- Holds a sealed relay box just inside the door opening of a machine's hull.
- Datum: the middle of the box's seat, facing out.
- Box: 150 wide, 190 high, 66 deep, about 1 kg with its board. It is held by four M6 screws at ±55 across and ±108 up and down.
- The hull's side plate has its inner face 84 mm in front of the seat. It starts 120 mm below the datum and runs downwards; above that is the doorway. A row of 32 mm holes goes through it 172 mm below the datum, two of them centred 56 and 104 mm toward the support plate.
- A support plate 12 mm thick has its edge 89 mm to one side, from 135 to 147 mm below the datum.
- The box must come out through the doorway with hand tools.
- Engine vibration, damp; three a year.

The only metal to hold on to is low down, so the bracket has to stand up from there and stay stiff. I fold it as a channel from 6 mm mild steel, open toward the door. The web is the box's seat, and the flanges reach 84 mm forward to the side plate.

The channel runs from 185 mm below the datum to 125 mm above. That gives each flange 65 mm of weld on the side plate below the doorway, and it covers the upper screws at 108 mm. It is 178 mm wide outside, so one flange also touches the support plate's edge and is welded there. A hole in the side plate reaches 1 mm under that flange from outside, so its 65 mm of weld run along the inside, where 11 mm of plate are left before the next hole. Inside, 166 mm leaves 8 mm on each side of the box.

The four M6 threads are tapped straight into the web, so no nut has to be held behind it. The web has an opening of 90 × 160 mm between them.

The part in OpenSCAD (millimetres):

```openscad
/* Relay bracket. Holds the relay box just inside the door opening. The origin is in the middle of the box's seat; z runs out toward the door, and y up.
CHANNEL_Z and the second value of BOX_AT are heights in the hull, where the seat's middle is at 285. */

$fn = 96;
eps = 0.01;

HALF = 319;
BATTERY_X = [-570, -240];
BRACKET_Y = 235;
BRACKET_T = 6;
CHANNEL_HALF = 89;
CHANNEL_Z = [100, 410];
BOX_AT = [BATTERY_X[1] + 30 + CHANNEL_HALF, 285];
BOX_SCREWS = [for (x = [-55, 55], z = [-108, 108]) [x, z]];

half = CHANNEL_HALF - BRACKET_T;
reach = HALF - BRACKET_Y;
bend = 8;  // inner radius of the folds

// A trough with its bottom corners rounded about the centres of the folds.
module trough(radius, top) {
    side = half - bend + radius;
    hull() {
        for (x = [-1, 1] * (half - bend))
            translate([x, bend]) circle(radius);
        translate([-side, top - 1]) square([2 * side, 1]);
    }
}

// The section of the bent sheet.
module folded() {
    difference() {
        trough(bend + BRACKET_T, reach);
        trough(bend, reach + eps);
    }
}

module rounded_rectangle(size, radius) {
    offset(r = radius)
        square([size[0] - 2 * radius, size[1] - 2 * radius], center = true);
}

difference() {
    translate([0, CHANNEL_Z[1] - BOX_AT[1], 0])
        rotate([90, 0, 0])
            linear_extrude(CHANNEL_Z[1] - CHANNEL_Z[0])
                folded();
    translate([0, 0, -BRACKET_T - eps])
        linear_extrude(BRACKET_T + 2 * eps) {
            rounded_rectangle([90, 160], 20);
            for (p = BOX_SCREWS)
                translate(p) circle(3);
        }
}
```
